A small racing quadcopter needs a floor that carries its electronics and ties its four arms together. Datum: craft centre, x toward the tail, mm.

- Eight M3 screws from below, at (±33.2, ±22.0) and (±45.8, ±18.6), into spacers.
- M2 screws from below: boards at (±23, ±13.5) and (-48.7, -2), antenna block at (56.2, ±5.3).
- Side walls locate by pegs of 1.6 diameter, 1.3 long, at (±23, ±17.8), (-56, ±10) and (54, ±17.3). Two more nubs, 1.2 across, stand at (60.9, ±13.8).
- A lamp board's tab, 6.8 wide and 1.2 thick, stands across x = 58.8.
- Screws with 4.2 heads, higher up at (-44.5, ±12.4), are driven from below.
- Each arm brings 243 N mm at full thrust. The top plate shares it, 11.75 above mid-thickness.
- Damp grass, hard landings, low cost. 3,000 a year.

The load is small. An arm's 243 N mm, taken as a couple over 11.75 mm, pulls on this plate with 21 N. So 1.5 mm of phenolic laminate is enough. It is cheap, and it insulates under the electronics. It also leaves the 1.3 mm pegs just below the outer face.

The plate is routed from sheet, so every feature is a through cut with rounded inside corners. M3 holes are 3.2 mm, M2 holes 2.2 and peg holes 2. The tab's slot is 8.4 x 1.6 mm: its round ends leave 6.8 mm of straight side for the tab. Two 4.5 mm holes let a driver and the 4.2 mm screw heads through. Notches in the tail's edge clear the two nubs.

The outline widens to 52 mm at the arm screws. At the waist it draws in to 37 mm between the pegs, and swells just enough at each peg to leave material round its hole.

CAD program (CadQuery, mm):

```python
"""Bottom plate."""

import math
import cadquery as cq

BOTTOM_T = 1.5
M3_HOLE = 3.2
M2_HOLE = 2.2
PEG_HOLE = 2
BOTTOM_WAIST = [(29, 26.9, 3.4), (28.5, 20.6, 1.5), (22, 20, 1.5), (19.5, 18.6, 3)]
BOTTOM_OUTLINE = [(-65, 9.5, 14), (-53, 21.4, 14), *((-x, y, r) for x, y, r in BOTTOM_WAIST), *BOTTOM_WAIST[::-1], (58.8, 20.3, 16), (65.8, 8.2, 25)]
TAIL_NOTCH, TAIL_NOTCH_SIZE, TAIL_NOTCH_TURN = (61.3, 14.1), (4.4, 4), 30
KEY_X, KEY_SLOT = 58.8, (8.4, 1.6)  # takes a tab of the lamp board
ARM_SWEEP = 15
ARM_ROOT = (39.5, 20.3)
ROOT_PITCH = 13
SKIRT_PEG, NOSE_PEG, TAIL_PEG = (23, 17.8), (-56, 10), (54, 17.3)
PIVOT_X = -55
POD_SCREW = (10.5, 12.4)
DRIVER_HOLE = 4.5
STACK = (23, 13.5)
TIE_POST = (-48.7, -2)
LAMP_T = 1.2
BLOCK_T = 4
BLOCK_SCREW_Y = 5.3
SOCKET_X = KEY_X - LAMP_T / 2 - BLOCK_T


def both(half):
    """A closed outline from its half at y >= 0."""
    return [*half, *((x, -y, r) for x, y, r in half[::-1] if y)]


def pair(x, y):
    return [(x, y), (x, -y)]


def four(x, y):
    return pair(x, y) + pair(-x, y)


def path(corners):
    """Lines and tangent arcs through corners (x, y, radius)."""
    points = [cq.Vector(x, y, 0) for x, y, _ in corners]
    outline = cq.Workplane("XY")
    for k, p in enumerate(points):
        r = corners[k][2]
        a, b = (points[k - 1] - p).normalized(), (points[(k + 1) % len(points)] - p).normalized()
        half = a.getAngle(b) / 2
        start, end = p + a * (r / math.tan(half)), p + b * (r / math.tan(half))
        middle = p + (a + b).normalized() * (r / math.sin(half) - r)
        outline = outline.lineTo(start.x, start.y) if k else outline.moveTo(start.x, start.y)
        outline = outline.threePointArc((middle.x, middle.y), (end.x, end.y))
    return outline.close()


def arm_place(sx, sy):
    return cq.Location((sx * ARM_ROOT[0], sy * ARM_ROOT[1], 0), (0, 0, 1), sy * (90 - sx * ARM_SWEEP))


ARMS = [arm_place(sx, sy) for sx, sy in four(1, 1)]
FRAME_SCREWS = [(arm * cq.Location((x, y, 0))).toTuple()[0][:2] for arm in ARMS for x, y in pair(0, ROOT_PITCH / 2)]
BOTTOM_PEGS = four(*SKIRT_PEG) + pair(*NOSE_PEG) + pair(*TAIL_PEG)
BLOCK_SCREWS, BOARD_SCREWS = pair(SOCKET_X + BLOCK_T / 2, BLOCK_SCREW_Y), [*four(*STACK), TIE_POST]
POD_SCREWS = pair(PIVOT_X + POD_SCREW[0], POD_SCREW[1])

notch = (
    cq.Workplane("XY")
    .box(*TAIL_NOTCH_SIZE, 3 * BOTTOM_T)
    .edges("|Z")
    .fillet(1)
    .rotate((0, 0, 0), (0, 0, 1), TAIL_NOTCH_TURN)
    .translate((*TAIL_NOTCH, BOTTOM_T / 2))
)

plate = (
    path(both(BOTTOM_OUTLINE))
    .extrude(BOTTOM_T)
    .cut(notch)
    .cut(notch.mirror("XZ"))
    .pushPoints([(KEY_X, 0)])
    .slot2D(*KEY_SLOT, 90)
    .cutBlind(BOTTOM_T)
)
for places, d in ((FRAME_SCREWS, M3_HOLE), (BOARD_SCREWS + BLOCK_SCREWS, M2_HOLE), (BOTTOM_PEGS, PEG_HOLE), (POD_SCREWS, DRIVER_HOLE)):
    plate = plate.pushPoints(places).circle(d / 2).cutBlind(BOTTOM_T)

result = plate
```
